Inside an aircraft nose gear strut, this piece meters the oil and carries the fixed half of a centring cam. It sits on a support tube's 24 mm spigot, bore 13 mm, in a sliding tube of 42 mm bore. Measured from the spigot's end, four radial 8 × 14 mm dowels, 90° apart, lie 8 mm back, the cam's mid-height is 25 mm back, and a 22 mm hexagon flange strikes the head 8 mm ahead at full stroke. A metering pin, 5.2 mm thick at first and 5.7 mm at the end, must leave a gap falling from 7 to about 3 mm², with no oil passing elsewhere and little effect from cold. The bronze mating cam has two opposite crests, which lie midway between dowels when the wheel is centred, rises 24 mm per quarter turn and presses with 9 kN. Oil reaches 410 bar; 40 are needed a year.

The metering pin and the wanted gap fix the orifice: at 6 mm it leaves 7.0 mm² round 5.2 mm and 2.8 mm² round 5.7 mm. The wall is 8 mm thick, but a cone from each side leaves a land of 0.5 mm, so thick oil has little length to drag on. The cones open to 13.5 mm, which leaves the 22 mm flange a ring to strike.

I turn the head from 42CrMo4 at 41.92 mm and blacken it. A groove 2.6 mm wide and 38.6 mm across takes a split piston ring that closes the gap to the tube.

The cam's helical flanks are milled. Crests end 11 mm from mid-height and the slotted valleys reach 12 mm, so flanks meet before tips. Two crossing 7.98 mm holes grip the four dowels, which share the cam's 9 kN and its turning moment at about 72 MPa in shear.

CAD program (CadQuery, mm):

```python
"""Orifice head. The fixed centring cam; z = 0 is halfway up its flanks."""

import cadquery as cq

SLIDE = 0.08
EDGE = 0.5
DOWEL = 8
DOWEL_GRIP = 0.02
TUBE_BORE = 42
ORIFICE, ORIFICE_L, ORIFICE_MOUTH = 6, 8, 13.5  # two cones leave a land of 0.5, so that cold oil hardly stiffens the strut
PISTON_GROOVE = (26, 2.6, 38.6)
CAM_RISE, CAM_TIP, CAM_SLOT = 24, 11, 9  # rise of a quarter turn, height of the crests, slot through the valleys
CAM_FOOT = 33
CAM_PINS = (-11, 17)
HEAD_PINS = (45, 135, 225, 315)
SUPPORT = 25
SUPPORT_END = 24


def cross_hole(z, d, length, angle=0):
    """A hole square to Z, right through a width."""
    return (
        cq.Workplane("YZ", origin=(0, 0, z))
        .circle(d / 2)
        .extrude(length / 2, both=True)
        .rotate((0, 0, 0), (0, 0, 1), angle)
    )


def cam_valleys():
    """What is cut from a cam that looks along Z: two valleys on X, with helical flanks."""
    path = cq.Wire.makeHelix(4 * CAM_RISE, CAM_RISE, TUBE_BORE / 2, cq.Vector(0, 0, -CAM_RISE / 2))
    height = CAM_RISE + 2
    flank = (
        cq.Workplane("XZ")
        .moveTo(TUBE_BORE / 2, (height - CAM_RISE) / 2)
        .rect(TUBE_BORE - SUPPORT + 5, height)
        .sweep(path, isFrenet=True)
    )
    pair = [flank, flank.mirror("XZ", (0, 0, 0))]
    opposite = [side.rotate((0, 0, 0), (0, 0, 1), 180) for side in pair]
    return [cq.Workplane("XY").box(TUBE_BORE + 10, CAM_SLOT, CAM_RISE), *pair, *opposite]


outer, bore = (TUBE_BORE - SLIDE) / 2, SUPPORT_END / 2
orifice, mouth = ORIFICE / 2, ORIFICE_MOUTH / 2
depth = mouth - orifice
roof = CAM_FOOT - ORIFICE_L
groove_z, groove_width, groove_d = PISTON_GROOVE

head = (
    cq.Workplane("XZ")
    .polyline([
        (bore + EDGE, -CAM_TIP),
        (outer - EDGE, -CAM_TIP),
        (outer, -CAM_TIP + EDGE),
        (outer, groove_z),
        (groove_d / 2, groove_z),
        (groove_d / 2, groove_z + groove_width),
        (outer, groove_z + groove_width),
        (outer, CAM_FOOT - EDGE),
        (outer - EDGE, CAM_FOOT),
        (mouth, CAM_FOOT),
        (orifice, CAM_FOOT - depth),
        (orifice, roof + depth),
        (mouth, roof),
        (bore, roof),
        (bore, -CAM_TIP + EDGE),
    ])
    .close()
    .revolve(360, (0, 0, 0), (0, 1, 0))
)

for valley in cam_valleys():
    head = head.cut(valley.rotate((0, 0, 0), (0, 0, 1), 90).rotate((0, 0, 0), (1, 0, 0), 180))

for angle in HEAD_PINS[:2]:
    head = head.cut(cross_hole(CAM_PINS[1], DOWEL - DOWEL_GRIP, TUBE_BORE, angle))

result = head
```
